Behind a flail mower's rotor the hood's rear wall stops well above the ground, and a yielding barrier, 200 a year, must catch stones that leave the blades at up to 47 m/s yet give way to tufts and bumps. Taking the wall's lower edge as zero, seven M6 bolts pass through the wall 15 mm above it, 140 mm apart about the middle, with a 24 mm high steel clamping strip behind; the side plates are 918 mm apart, the skids' soles are 101 or 136 mm below, and the blade tips sweep a 125 mm radius about an axis 5 mm above zero and 160 mm ahead of the wall's outer face, which can be shifted 20 mm fore and aft. Sun, rain and wet grass are constant.

Something that must stop a stone and still bend over a tuft calls for thick rubber. A 20 g stone at 47 m/s brings 22 J, which a loose sheet takes by swinging back. I choose 5 mm EPDM, which stands sun and rain well; diesel would swell it, so spills should be wiped off.

It is one rectangle, 914 × 88 mm, cut by laser. That leaves 2 mm at each side plate. It reaches 27 mm above the wall's edge, so that the whole clamping strip bears on it, and hangs 61 mm below. The lower edge is then 40 or 75 mm above the skids' soles, enough for cut grass to leave.

On the wall's outer face it hangs 35 mm from the blade tips, or 15 mm with the rotor shifted right back. The seven holes are 6.6 mm, and the strip spreads the bolts' grip so that the rubber doesn't tear at them.

The part in CadQuery (millimetres):

```python
"""Rear flap. x runs across the mower from its middle, y up from the rotor's axis, which is 5 mm above the wall's lower edge, and z to the rear from the wall's outer face."""

import cadquery as cq

CLEAR = {3: 3.4, 4: 4.5, 6: 6.6, 8: 9, 10: 11, 12: 13.5}
HOOD_Y = 459
FLAP_T = 5
FLAP_V = (-66, 22)
FLAP_BOLT_V = 10
FLAP_BOLTS = [k * 140 for k in range(-3, 4)]

flap = (
    cq.Workplane("XY")
    .center(0, (FLAP_V[0] + FLAP_V[1]) / 2)
    .rect(2 * (HOOD_Y - 2), FLAP_V[1] - FLAP_V[0])
    .extrude(FLAP_T)
    .edges("|Z")
    .fillet(4)
)
flap = flap.cut(
    cq.Workplane("XY")
    .pushPoints([(y, FLAP_BOLT_V) for y in FLAP_BOLTS])
    .circle(CLEAR[6] / 2)
    .extrude(FLAP_T)
)

result = flap
```
